Between the two side plates of a sprue gripper, below its jaw pivots, a spacer holds the plates apart and together. Its own axis is the datum.
- The plates' inner faces are 20 mm apart. Each has an 8 mm hole, countersunk outside for an M5 screw that pulls with about 3,000 N.
- With the jaws open, their tails come within 5.6 mm of the axis. The tails are up to 8.2 mm wide, in the middle of the gap.
- The jaws' bosses fill the whole gap and stay 7.4 mm from the axis.
- It must be possible to hold the spacer while its screws are tightened.
- Low mass, since the gripper rides on a robot arm. 6,000 a year.

Only clamping loads this spacer, so it can be light: aluminium 6061-T6, turned from 10 mm hexagon bar and anodised.

Most of its length is round, 9.9 mm across, which leaves the open tails about 0.7 mm. The bar's hexagon is kept for the last 5 mm at the back plate, as a grip for a spanner. Its corners reach 5.8 mm from the axis, too far for the tails' path, but the tails end 4.1 mm from the middle of the gap and the hexagon starts at 5 mm. The bosses clear it too.

At each end a pilot 7.9 mm across and 0.6 mm high centres the post in its plate. The shoulder round it takes the screw's 3,000 N on about 22 mm², or 136 MPa, half of what the alloy stands. The M5 thread runs right through, and its wide mouths keep clear of the screws' heads.

The part in build123d (millimetres):

```python
"""Centre post. A spacer with a pilot in each plate; its hexagon, at -Z, lies against the back plate."""

from build123d import *

M5 = 5
EDGE = 0.3  # lead-in of small holes and shaft ends
BODY_T = 25
PLATE_T = 2.5
GAP = BODY_T - 2 * PLATE_T
CENTRE_POST_D = 10  # it bears round the plates' holes, and backs up the tails 4 deg past open
CENTRE_HEX_L = 5  # a hexagon of that width, behind the tails, holds it against its screws
PILOT_HOLE_D, PILOT_PLAY, PILOT_L, PILOT_SINK_D = 8, 0.1, 0.6, 7.1  # its pilots stay 0.25 clear of the screws' heads


def turned(outline, mode=Mode.ADD):
    """Revolves an outline of (radius, height) about Z."""
    with BuildSketch(Plane.XZ) as half:
        Polygon(*outline, align=None)
    return revolve(half.sketch, Axis.Z, mode=mode)


def pilot_outline():
    """(radius, height over the shoulder) of a pilot of the centre post, from its tip down."""
    pilot = (PILOT_HOLE_D - PILOT_PLAY) / 2
    return [(pilot - EDGE / 2, PILOT_L), (pilot, PILOT_L - EDGE), (pilot, 0)]


with BuildPart() as post:
    Cylinder((CENTRE_POST_D - PILOT_PLAY) / 2, GAP)
    chamfer(post.edges().group_by(Axis.Z)[-1], EDGE / 2)
    with BuildSketch(Plane.XY.offset(-GAP / 2)):
        RegularPolygon(CENTRE_POST_D / 2, 6, major_radius=False)
    extrude(amount=CENTRE_HEX_L)
    for way in (1, -1):
        turned([(r, way * (GAP / 2 + z)) for r, z in [(0, PILOT_L), *pilot_outline(), (0, 0)]])
    with Locations(*[Plane((0, 0, way * (GAP / 2 + PILOT_L)), z_dir=(0, 0, way)) for way in (1, -1)]):
        CounterSinkHole(M5 / 2, PILOT_SINK_D / 2, GAP, 90)

result = post.part
```
